Less motor vibration should reach a quadcopter's frame. This piece sits between the underside of a 3 mm arm and the motor hung below it, four to a craft, 12,000 a year.

Measure from the motor's mounting face. The arm is 2 mm above it, fixed by four steel spacers of 3 mm diameter on a 12 mm circle, which pass through both arm and damper. The spacers are 5 mm long and stand in 3.1 mm holes in the arm; M2 screws, 8 mm long, seat on them, and their 3.8 mm heads also bear on the arm's top. The arm has a 5 mm hole on the motor's axis. The motor's base is a four-lobed cross, its lobes 4.8 mm wide and reaching 8.3 mm from the axis. On the axis a 2 mm shaft end turns at up to 40,000 rpm and stands 0.3 mm proud of the face; a 4 mm clip turns just below it. The motor pushes up with 5 N and gets warm.

The spacers fix the room that the rubber has, so its own thickness decides how firmly it is held. I mould it 2.4 mm thick for a 2 mm gap, a squeeze of about a sixth. Silicone stands the motor's warmth and keeps its spring.

The outline follows the motor's cross with 0.2 mm to spare, so hardly any rubber hangs out into the air stream. Four 3 mm holes fit the spacers. A 5 mm collar, 1.2 mm high, centres the damper in the arm while the screws go in.

Squeezed rubber must not creep onto the turning shaft. A relief of 6 mm diameter and 1.4 mm depth in the motor's side leaves about 0.7 mm above the shaft end before any bulging, or 0.6 mm when full thrust lifts the motor. All of it opens along one axis, so a plain two-part compression mould makes it.

On its own, though, the damper would keep little vibration from the frame. About 89 mm² of rubber, squeezed by a sixth at a modulus of some 2 MPa, would press the screw heads against the arm with about 30 N. The motor's 5 N can't lift them, so the steel would carry its vibration past the rubber. I therefore ask the designer of the motor's fastening for a ring of the damper's silicone under each head, of 5 mm diameter, 3 mm bore and 1 mm thickness, topped by a 0.3 mm steel M2 washer, and for spacers 5.7 mm long. Of the arm's designer I ask 3.6 mm holes for them, which leave 1 mm of laminate at the arm's edge. The damper needs all of these to do its work. The same screws then still reach 2 mm into the motor, and the rubber settles with the damper at 2 mm and the rings at 0.7 mm, so the gap stays as it is.

The silicone is a soft one, of 0.5 MPa. At 2 MPa, damper and rings together would give about 175 N/mm, on which the 18 g of motor and propeller would bounce at some 500 Hz. That is 30,000 rpm, within the motor's range, and only vibration above about 700 Hz would be reduced. Silicone of 0.5 MPa halves the 500 Hz and reduces what comes above some 350 Hz, or 21,000 rpm; it still presses with about 7 N against the motor's 5 N. Slower turning stays unhelped, and near 15,000 rpm the arm may shake more.

So soft a mount also twists. The motor's full torque, 0.05 N m, moves the spacers by some 0.4 mm, past the 0.3 mm of room round them, so near full throttle they touch the arm and pass vibration again. Silicone of 1 MPa, from the same mould, halves the twist and keeps them clear, but helps only above some 30,000 rpm. The arm's vibration must therefore be measured with both over the whole speed range before the grade is settled.

The model, in OpenSCAD:

```openscad
// Motor damper, moulded in soft silicone with a modulus of about 0.5 MPa.

$fn = 96;

MOTOR_PCD = 12;
SHAFT_CLEAR = 5;
DAMPER_T = 2;               // as fitted
DAMPER_SQUEEZE = 0.4;       // how much thicker it is moulded
DAMPER_COLLAR = [3.2, 1.2]; // the collar's bore and height
DAMPER_RELIEF = [6, 1.4];   // diameter and depth; keeps the squeezed rubber off the turning clip and shaft end
SPACER_D = 3;
eps = 0.01;

// The four-lobed outline of a motor's base.
module motor_foot(tip, half) {
    offset(r = -3) offset(delta = 3)
        for (a = [0, 90])
            rotate(a) hull()
                for (x = [-1, 1])
                    translate([x * (tip - half), 0]) circle(r = half);
}

// A hole right through the damper.
module through_hole(d) {
    translate([0, 0, -DAMPER_SQUEEZE - eps])
        cylinder(d = d, h = DAMPER_SQUEEZE + DAMPER_T + DAMPER_COLLAR[1] + 2 * eps);
}

difference() {
    union() {
        translate([0, 0, -DAMPER_SQUEEZE])
            linear_extrude(DAMPER_T + DAMPER_SQUEEZE) motor_foot(8.5, 2.6);
        cylinder(d = SHAFT_CLEAR, h = DAMPER_T + DAMPER_COLLAR[1]); // centres it in the arm
    }
    through_hole(DAMPER_COLLAR[0]);
    translate([0, 0, -DAMPER_SQUEEZE - eps])
        cylinder(d = DAMPER_RELIEF[0], h = DAMPER_RELIEF[1] + eps);
    for (a = [0 : 90 : 270])
        rotate(a) translate([MOTOR_PCD / 2, 0, 0]) through_hole(SPACER_D);
}
```
